A small pinion is needed for the fast end of a servo's gear train. It runs on a fixed, hardened 2 mm pin, greased, at up to 3,200 rpm, and at stall its teeth carry 51 N.

Take the thrust face under it as zero. Its own wheel, 0.8 mm thick, is pressed on from 0 to 0.8, and the wheel's hole will be broached to match whatever you put there. The wheel that it drives lies from 1.15 to 2.35 on an axis 9.3 mm away: 49 teeth, module 0.3, shift 0.563. The ratio is to be about 4.5. Another gear on the same pin rests on this one at 2.7. The pin bows slightly at stall and must not jam the bore. The pin enters from above. One per servo, 50,000 servos a year.

The pin sets the limit here. With 11 teeth and a shift of 0.55, the roots are 2.88 mm across, so a 2.03 mm bore leaves 0.42 mm of metal. Fewer teeth would thin that further, and 11 give 4.45:1.

The steel is 16MnCr5 with a case only 0.1 mm deep, so the thin wall keeps a tough core. The bore is reamed before hardening. Its 0.03 mm of play leaves room for what hardening moves and for the pin's bow.

The pinion is 2.7 mm long and fills the space from the thrust face to the next gear, so no spacer is needed. Over the bottom 0.8 mm the teeth are ground down to 3.6 mm across and chamfered, to key into the wheel. The bore has a lead-in at the other end, where the pin enters.

The model, in CadQuery:

```python
"""First pinion."""

import math
import cadquery as cq

MODULE = 0.3
TEETH = 11
SHIFT = 0.55
TOPPING = 0.1
PRESSURE_ANGLE = 20
END_PLAY = 0.15
GEAR_GAP = END_PLAY + 0.2  # between gears that pass each other: 0.2 is left when a shaft has floated
WHEEL_1_T = 0.8
WHEEL_2_T = 1.2
WHEEL_1_Z = 24.5
WHEEL_2_Z = WHEEL_1_Z + WHEEL_1_T + GEAR_GAP
OUTPUT_Z = WHEEL_2_Z + WHEEL_2_T + GEAR_GAP  # the next gear on the pin begins here
PINION_1_L = OUTPUT_Z - WHEEL_1_Z
STUB_D = 3.6  # a pinion's teeth are ground down to this where its wheel sits
STUB_LEAD_IN = 0.2
PIN_D = 2.0
PINION_BORE = PIN_D + 0.03  # too small to hone, so reamed before hardening, with room for what that moves

TIP_D = MODULE * (TEETH + 2 + 2 * SHIFT - 2 * TOPPING)
ROOT_D = MODULE * (TEETH - 2.5 + 2 * SHIFT)


def polar(radius, degrees):
    return radius * math.cos(math.radians(degrees)), radius * math.sin(math.radians(degrees))


def flank():
    """Points up one flank, from root to tip, as (radius, degrees from the middle of the tooth)."""
    pressure = math.radians(PRESSURE_ANGLE)
    base, root = MODULE * TEETH / 2 * math.cos(pressure), ROOT_D / 2
    half = (math.pi / 2 + 2 * SHIFT * math.tan(pressure)) / TEETH + math.tan(pressure) - pressure
    last = math.sqrt((TIP_D / 2 / base) ** 2 - 1)
    rolls = [last * math.sqrt(k / 4) for k in range(5)]  # the involute begins at the base circle, outside the root
    involute = [(base * math.hypot(1, t), math.degrees(half - t + math.atan(t))) for t in rolls]
    return [(root, involute[0][1])] + involute


def toothed():
    """The outline of an involute gear with one tooth on +x."""
    side, pitch = flank(), 360 / TEETH
    (root, foot), (tip, land) = side[0], side[-1]
    outline = cq.Workplane("XY").moveTo(*polar(root, -foot))
    for k in range(TEETH):
        middle = k * pitch
        up = [polar(r, middle - a) for r, a in side]
        down = [polar(r, middle + a) for r, a in reversed(side)]
        outline = (
            outline.lineTo(*up[1])
            .spline(up[2:], includeCurrent=True)
            .threePointArc(polar(tip, middle), down[0])
            .spline(down[1:5], includeCurrent=True)
            .lineTo(*down[5])
            .threePointArc(polar(root, middle + pitch / 2), polar(root, middle + pitch - foot))
        )
    return outline.close()


def pinion_teeth(length):
    """At one end the teeth are ground down and chamfered, to key the pinion into its wheel."""
    blank = (
        cq.Workplane("XY")
        .circle(STUB_D / 2)
        .extrude(WHEEL_1_T)
        .faces("<Z")
        .edges()
        .chamfer(STUB_LEAD_IN)
    )
    above = (
        cq.Workplane("XY", origin=(0, 0, WHEEL_1_T))
        .circle(TIP_D / 2 + 0.5)
        .extrude(length - WHEEL_1_T)
    )
    return toothed().extrude(length).intersect(blank.union(above))


result = (
    pinion_teeth(PINION_1_L)
    .faces(">Z")
    .workplane(origin=(0, 0, PINION_1_L))
    .cskHole(PINION_BORE, PINION_BORE + 2 * STUB_LEAD_IN, 90)
)
```
